A robot's wrist tilts on this shaft, which also brings the drive for turning the tool. Positions are from the middle, and all bores are 15 mm. On the right come a bevel gear from 14 to 27 mm, a shim of about 2, a bearing from 29 to 36 that carries the wrist casing, a chain sprocket from 36 to 51.4, a spacer, and a bearing in the forearm from 56 to 65. The left has shim, casing bearing, spacer and forearm bearing at the same distances, without gear or sprocket. Gear and sprocket need 5 mm keys, 12 mm long, for 18 N m. The tilting chain loads the left casing bearing with up to 1.9 kN. Everything must be clamped endwise whatever shim is picked. It runs in grease, and 300 are made a year.

Bending decides the strength. The left forearm bearing answers the 1.9 kN with about 1.4 kN, 28 mm further out, so the shaft sees 39 N m there. At 15 mm diameter that is about 120 MPa, which C45 takes.

A 19 mm collar runs from -27 to +14 mm. The gear seats against its right end and the left shim against the other, so both stacks are clamped against one solid shoulder piece.

The shaft ends 0.8 mm inside each outer bearing face. Screws in M6 threads at both ends therefore always pull on the bearings and never bottom on the shaft, with any shim.

Two keyseats, 17 mm long with round ends, hold the square-ended 12 mm keys over their whole length; each key sees 18 / 0.0075 = 2.4 kN. The sprocket can slide on its key to where the shim puts it. Turned from both ends, keyseats milled.

The part in CadQuery (millimetres):

```python
"""Cross shaft."""

import cadquery as cq

COARSE = {3: 0.5, 4: 0.7, 5: 0.8, 6: 1, 8: 1.25, 10: 1.5, 12: 1.75}

LEAD_IN = 0.6
BALL = {"6816": (80, 100, 10), "6812": (60, 78, 10), "6205": (25, 52, 15), "6005": (25, 47, 12), "6004": (20, 42, 12), "6002": (15, 32, 9), "6902": (15, 28, 7)}
UPPER_CHAIN_X = 43
MITRE_FRONT = 14
MITRE_BACK = 27
NOSE_BEARING = 56
NOSE_FACE = NOSE_BEARING + BALL["6002"][2]
CASING_HALF = 34
BEND_PROUD = 2
WRIST_SHAFT_D = BALL["6002"][0]
BEND_HUB = UPPER_CHAIN_X - CASING_HALF
TWIST_IN = BEND_PROUD - BEND_HUB
CROSS_END = NOSE_FACE - 0.8  # short of the bearings' faces, so that the end screws clamp the stack with any shim
END_SCREW = (6, 9.5)  # diameter, depth of thread
MITRE_SEAT = (5, 17, 3)
MITRE_KEY_Z = (MITRE_FRONT + MITRE_BACK) / 2
TWIST_KEY_Z = UPPER_CHAIN_X + TWIST_IN + MITRE_SEAT[1] / 2  # the sprocket slides on its key to where the shim puts it

collar = (
    cq.Workplane("XY", origin=(0, 0, -MITRE_BACK))
    .circle(9.5)
    .extrude(MITRE_BACK + MITRE_FRONT)
    .faces("<Z or >Z")
    .edges()
    .chamfer(0.3)
)

keyseats = (
    cq.Workplane("YZ", origin=(WRIST_SHAFT_D / 2, 0, 0))
    .pushPoints([(0, MITRE_KEY_Z), (0, TWIST_KEY_Z)])
    .slot2D(MITRE_SEAT[1], MITRE_SEAT[0], 90)
    .extrude(MITRE_SEAT[2], both=True)
)

shaft = (
    cq.Workplane("XY")
    .cylinder(2 * CROSS_END, WRIST_SHAFT_D / 2)
    .faces("<Z or >Z")
    .edges()
    .chamfer(LEAD_IN)
    .union(collar)
    .cut(keyseats)
)

# end screws: the tap drill runs on past the thread
d, depth = END_SCREW
core = d - COARSE[d]
drilled = depth + 2.5 * COARSE[d]
for end in ("<Z", ">Z"):
    shaft = shaft.faces(end).workplane(origin=(0, 0, 0)).cboreHole(core, d, depth, drilled)

result = shaft
```
